- The grip with which a cook pushes and pulls a slicer's carriage.
- Datum: middle of its sole; x to the rear, y across, z up.
- Carriage deck under the sole: two 6.6 holes at y = ±7.5. M6 screws from below reach 14.7 above the deck. The deck ends at x = 10.
- At full stroke, blade edges stand in front of the sole at 35° to the travel, from z = 4 up. Their line passes 18.7 from the sole's middle, measured square to it, and nearest the corner at -x, +y.
- A palm pad for the other hand then reaches back to about x = 24, above z = 110.
- Knuckles must stay well away from both.
- Top below z = 135.
- Force: about 100 N in use, 250 N when slammed, anywhere on the grip.
- Bare hands, daily washing. 1,500 a year.

The knuckles need distance from blades and pad, but the deck ends just behind the sole. So the handle is an L: an arm runs back from the foot, and the upright grip starts about 83 mm behind the sole's middle and ends at z = 115.

It is an A356 gravity die casting, parted in the middle plane. The grip is 18 mm thick, with flanks recessed by 5 mm a side to keep the section even. Edges are rounded and the piece is tumbled.

The foot is 20 x 30 mm, and its rounded corner stays about 2 mm off the blade edges. A 250 N push at the grip's top tips it about the foot's edge, 10 mm from the screws: 250 x 115 / 10 = 2.9 kN, or 1.4 kN a screw. The threads are 17 mm deep.

The arm is a flat with a 6 mm rib on top, about 19 mm high in all. The same push bends it to about 60 MPa, against a yield near 100.

CAD program (CadQuery, mm):

```python
"""Handle."""

import cadquery as cq

DRAFT, STOCK, BLEND, EDGE_R = 2, 1.5, 2.5, 1.5  # gravity die castings: draft, machining stock, inside corners, edges
M6 = 6
HANDLE_FOOT_L, HANDLE_FOOT_W, HANDLE_FOOT_H, HANDLE_SCREW_Y, HANDLE_THREAD = 20, 30, 28, 7.5, 17
GRIP_W, FLANK_DEPTH, FLANK_DRAFT = 18, 5, 12
ARM_RIB_L, ARM_RIB_T, ARM_RIB_Z = 101, 6, (8.5, 24.5)
GRIP_OUTLINE = [(0, 5, 0), (124, 7, 14), (124, 50, 40), (109.5, 95.5, 40), (109.5, 115, 6), (83.5, 115, 5),
                (83.5, 96.5, 30), (101, 40.5, 20), (101, 31.5, 8), (82.5, 11.5, 10), (0, 11.5, 0)]
FLANK_OUTLINE = [(106, 15.5, 5), (120.5, 15.5, 5), (120.5, 49.5, 36), (106, 95, 44), (106, 110, 5), (87.5, 110, 5),
                 (87.5, 97, 26), (106, 40.5, 24)]
HEEL_PAD = [(97, 3.5, 1.5), (106, 3.5, 1.5), (108, 8.5, 0), (95, 8.5, 0)]
STUB_X, STUB_L, STUB_W, STUB_Z = 83, 18, 12, 6  # what milling leaves of the feeder's neck
UP = (True, True, False)

Box = cq.selectors.BoxSelector
Nearest = cq.selectors.NearestToPointSelector


def outline(corners):
    """A face through corners (x, y, radius)."""
    points = [corner[:2] for corner in corners]
    sketch = cq.Sketch().polygon(points + points[:1])
    for x, y, radius in corners:
        if radius:
            sketch = sketch.reset().vertices(Nearest((x, y, 0))).fillet(radius)
    return sketch.reset()


def drafted(corners, depth, angle=DRAFT, offset=0):
    """An outline drawn out of its plane, narrowing by the draft."""
    return cq.Workplane("XZ").workplane(offset=offset).placeSketch(outline(corners)).extrude(depth, taper=angle)


def handle_casting():
    foot = drafted([(-HANDLE_FOOT_L / 2, -STOCK, 0), (HANDLE_FOOT_L / 2, -STOCK, 0),
                    (HANDLE_FOOT_L / 2, HANDLE_FOOT_H, 0), (-HANDLE_FOOT_L / 2, HANDLE_FOOT_H, 0)], HANDLE_FOOT_W / 2)
    foot = foot.edges(Box((-HANDLE_FOOT_L, -HANDLE_FOOT_W, 1), (HANDLE_FOOT_L, -1, HANDLE_FOOT_H))).fillet(3)

    low, high = ARM_RIB_Z
    rib = drafted([(0, low, 0), (ARM_RIB_L, low, 0), (ARM_RIB_L, high, 0), (0, high, 0)], ARM_RIB_T / 2)
    rib = rib.edges(Nearest((ARM_RIB_L / 2, -ARM_RIB_T / 2, high))).fillet(2)

    handle = drafted(GRIP_OUTLINE, GRIP_W / 2)
    handle = handle.cut(drafted(FLANK_OUTLINE, -FLANK_DEPTH, FLANK_DRAFT, offset=GRIP_W / 2))
    handle = handle.faces("|Y").faces(">Y[1]").edges().fillet(BLEND)
    handle = handle.faces("<Y").edges().fillet(EDGE_R)

    # the rib's foot along the arm, then up the grip and over the rib's top
    handle = handle.union(rib)
    along_arm = Box((1, -3.1, 11), (60, -0.1, 12))
    up_grip = Box((60, -3.1, 11), (ARM_RIB_L, -0.1, 25))
    handle = handle.edges(along_arm + up_grip).fillet(2)

    # where the arm meets the foot, and the heel pad the arm
    handle = handle.union(foot).union(drafted(HEEL_PAD, ARM_RIB_T / 2))
    around_arm = Box((9, -9.1, 4), (10.1, -0.1, 24.6))
    around_pad = Box((94, -3.1, 6), (109, -0.1, 7))
    handle = handle.edges(around_arm + around_pad).fillet(EDGE_R)
    return handle.mirror("XZ", union=True)


machined_off = (
    cq.Workplane("XY")
    .workplane(offset=-2 * STOCK)
    .box(2 * HANDLE_FOOT_L, 2 * HANDLE_FOOT_W, 2 * STOCK, centered=UP)
)
stub = cq.Workplane("XY", origin=(STUB_X, 0, STUB_Z)).box(STUB_L, STUB_W, 2, centered=UP)
screw_holes = (
    cq.Workplane("XY")
    .pushPoints([(0, -HANDLE_SCREW_Y), (0, HANDLE_SCREW_Y)])
    .circle(M6 / 2)
    .extrude(HANDLE_THREAD)
)

result = handle_casting().cut(machined_off).union(stub).cut(screw_holes)
```
